Elbows and knees of a small humanoid robot turn on servos with a disc at each end of the shaft. One disc drives, the other only supports. The part wanted here links both discs to the next limb piece.

- Discs: 20 mm across, outer faces 51 mm apart, four holes for 2 mm screws on a 14 mm circle. The supporting disc can slide 0.4 mm each way along its pin.
- Next limb piece: a flat plate 21 mm wide, 22 mm from the shaft axis. Its four 2.4 mm holes are 3.8 mm either side of the centre line and 15.5 mm either side of the middle between the discs.
- The servo's end and cable outlet swing past within 14.2 mm of the axis; the cable bends away just beyond.
- Torque at the driving disc: 0.55 N m in use, 1.67 for a second if the limb is blocked.
- 4,000 a year, used indoors.

Only one disc drives, so one cheek has to take the full torque: 1.67 / (4 × 0.007) = 60 N on each of its screws. In 1.5 mm sheet that is 20 MPa of bearing pressure. I choose 5052-H32 aluminium, laser cut and folded to a U 51 mm wide inside, with round-ended cheeks 22 mm wide. The supporting disc's play lets the U slide on, and takes up the scatter of its two bends.

The cheek's torque then twists the web. The given bolts sit 10 mm from the cheek's inside, so little of the web's length is twisted. The web's long edges are folded into lips 4.8 mm high. Those bends need relief slots, which narrow the web to 14.5 mm. There, working torque gives 3 × 550 / (14.5 × 1.5²) = 51 MPa in shear. A stall gives 154 by the same formula, above yield, though over a neck only 1.2 mm long. That needs a bench test.

The web's inner face is 20.5 mm from the axis, which leaves 6.3 mm for the cable's bend, or 4.7 over the bolt heads.

CAD program (FreeCAD, mm):

```python
"""Long fork. Elbow and knee."""

import FreeCAD as App
import Part
from FreeCAD import Vector

FORK_SHEET = 1.5  # it bears a stalled servo or a knock
FORK_BEND = 2 * FORK_SHEET
LIP = 4.8  # height of a stiffening lip
RELIEF = 1.2
SCREW_HOLE = 2.4
DISC_FACE = 25.5
DISC_HOLES = 7
DISC_BORE = 8
DISC_MOUNTS = [(DISC_HOLES, 0), (0, DISC_HOLES), (-DISC_HOLES, 0), (0, -DISC_HOLES)]
WEB_BOLTS = [(a * 3.8, b * 15.5) for a in (1, -1) for b in (1, -1)]  # near the cheeks, so that a stalled servo twists little of the web
WEB_BORE = 6
FORK_WIDTH, FORK_REACH = 22, 22
FORK_OUT = DISC_FACE + FORK_SHEET
FORK_FLAT = FORK_OUT - FORK_BEND

X, Y, Z = Vector(1, 0, 0), Vector(0, 1, 0), Vector(0, 0, 1)


def fold(at, way, width):
    """A bend at the edge of the web, toward +x."""
    along = way.cross(X)
    edge = Vector(-FORK_REACH, 0, 0) + way * at
    a, b = edge - along * (width / 2), edge + along * (width / 2)
    profile = Part.Face(Part.makePolygon([a, b, b + X * FORK_SHEET, a + X * FORK_SHEET, a]))
    return profile.revolve(edge + X * FORK_BEND, along, 90)


def holes(points, axis, d=SCREW_HOLE):
    return [Part.makeCylinder(d / 2, FORK_SHEET, p, axis) for p in points]


def disc_seat():
    """Centre hole and four screw holes for a servo disc."""
    return holes([Vector(0, 0, 0)], Z, DISC_BORE) + holes([Vector(u, v, 0) for u, v in DISC_MOUNTS], Z)


def cheek(z):
    """A round-ended cheek with a disc seat."""
    r, start = FORK_WIDTH / 2, FORK_BEND - FORK_REACH
    a, b = Vector(start, -r, 0), Vector(0, -r, 0)
    c, d = Vector(0, r, 0), Vector(start, r, 0)
    outline = Part.Wire([
        Part.makeLine(a, b),
        Part.Arc(b, Vector(r, 0, 0), c).toShape(),
        Part.makeLine(c, d),
        Part.makeLine(d, a),
    ])
    plate = Part.Face(outline).extrude(Z * FORK_SHEET)
    return plate.cut(disc_seat()).translated(Vector(0, 0, z))


def relief_slot(side, end):
    """A round-ended slot between a lip and a cheek."""
    r = RELIEF / 2
    tip = FORK_WIDTH / 2 - 2.5 * FORK_SHEET
    outer = FORK_WIDTH / 2 + 1
    middle = lip_end + r

    def point(y, z):
        return Vector(-FORK_REACH, side * y, end * z)

    a, b = point(tip + r, middle - r), point(tip + r, middle + r)
    c, d = point(outer, middle + r), point(outer, middle - r)
    outline = Part.Wire([
        Part.Arc(a, point(tip, middle), b).toShape(),
        Part.makeLine(b, c),
        Part.makeLine(c, d),
        Part.makeLine(d, a),
    ])
    return Part.Face(outline).extrude(X * FORK_SHEET)


# The web of a U bracket with a lip along each edge, and four bolt holes round a bore.
edge, lip_end = FORK_WIDTH / 2 - FORK_BEND, FORK_FLAT - 2 * RELIEF
web = Part.makeBox(FORK_SHEET, 2 * edge, 2 * FORK_FLAT, Vector(-FORK_REACH, -edge, -FORK_FLAT))
web = web.multiFuse([
    Part.makeBox(FORK_SHEET, FORK_WIDTH, RELIEF, Vector(-FORK_REACH, -FORK_WIDTH / 2, z))
    for z in (-FORK_FLAT, FORK_FLAT - RELIEF)
]).removeSplitter()
web = web.cut([relief_slot(side, end) for side in (1, -1) for end in (1, -1)])
web = web.cut(
    holes([Vector(-FORK_REACH, 0, 0)], X, WEB_BORE)
    + holes([Vector(-FORK_REACH, u, v) for u, v in WEB_BOLTS], X)
)

flanges = []
for side in (1, -1):
    flanges.append(fold(edge, Y * side, 2 * lip_end))
    y = FORK_WIDTH / 2 - FORK_SHEET if side > 0 else -FORK_WIDTH / 2
    flanges.append(Part.makeBox(LIP - FORK_BEND, FORK_SHEET, 2 * lip_end, Vector(FORK_BEND - FORK_REACH, y, -lip_end)))
for side in (1, -1):
    flanges.append(fold(FORK_FLAT, Z * side, FORK_WIDTH))
    flanges.append(cheek(DISC_FACE if side > 0 else -FORK_OUT))

result = web.multiFuse(flanges).removeSplitter()
Part.show(result)
```
